Cables in a palletizer twist as its column turns. They must be held at two points, well clear of the walls, and this part is the support for each clip.

- It stands square on the inside of an 8 mm steel wall, over a 9 mm hole. An M8 × 16 screw can come through from the other side.
- Its free end carries a rubber-lined P-clip, 20 mm wide, with an 8.4 mm hole and 3 mm of strap under the screw head.
- The clip sits 135 mm from the wall. The larger of the two clips holds the middle of its cables 22.5 mm further out.
- A fitter may pull on the cables with 200 N, sideways.
- Both places use the same part: 240 a year.

A plain round bar does this, with an M8 thread in each end. It is sawn from 25 mm bright C45, faced to 135 mm and tapped, so it needs no welding and no turning along its length.

The joint to the wall sets the diameter, not the bar. A pull of 200 N on the cables, at up to 157.5 mm from the wall, makes 31.5 Nm. Over the 12.5 mm from centre to edge, that asks 2.5 kN of the M8 screw, well below its clamping force. The bar itself sees about 21 MPa.

Each thread is 17 mm deep. The wall screw enters 8 mm after passing the wall, and a screw of the same length enters 13 mm through the clip. Both ends are alike, so the post can't be fitted the wrong way round.

The part in build123d (millimetres):

```python
"""Loom post. One carries the loom's clip in the pedestal, and one that in the column."""

from math import radians, tan
from build123d import *

PITCH = {3: 0.5, 4: 0.7, 5: 0.8, 6: 1, 8: 1.25, 10: 1.5, 12: 1.75, 14: 2}
TAP_DRILL = {3: 2.5, 4: 3.3, 5: 4.2, 6: 5, 8: 6.8, 10: 8.5, 12: 10.2, 14: 12}
BLIND = {4: 10, 5: 12, 6: 14, 8: 17, 10: 24, 12: 22}  # depth of blind threads
LOOM_POST_SIZE = (25, 135)
X = Vector(1, 0, 0)
Z = Vector(0, 0, 1)
UP = (Align.CENTER, Align.CENTER, Align.MIN)


def at(x, y, z, up=Z, along=None):
    """A place whose own z points along up, and whose own x along along."""
    return Plane((x, y, z), x_dir=along or (X if up.Z else Z), z_dir=up).location


def drill_depth(d):
    return BLIND[d] + round(3 * PITCH[d])


def tapped_hole(d):
    """A blind thread below each current location, with its tap drill's run-out and point."""
    core, thread, depth = TAP_DRILL[d] / 2, BLIND[d], drill_depth(d)
    with BuildPart() as cutter:
        revolve(half_section([(0, 0), (d / 2, 0), (d / 2, -thread), (core, -thread), (core, -depth), (0, -depth - core / tan(radians(59)))]), Axis.Z)
    add(cutter.part, mode=Mode.SUBTRACT)


def half_section(points):
    with BuildSketch(Plane.XZ) as sketch:
        Polygon(*points, align=None)
    return sketch.sketch


with BuildPart() as post:
    Cylinder(LOOM_POST_SIZE[0] / 2, LOOM_POST_SIZE[1], align=UP)
    with Locations(at(0, 0, LOOM_POST_SIZE[1]), at(0, 0, 0, -Z)):
        tapped_hole(8)

result = post.part
```
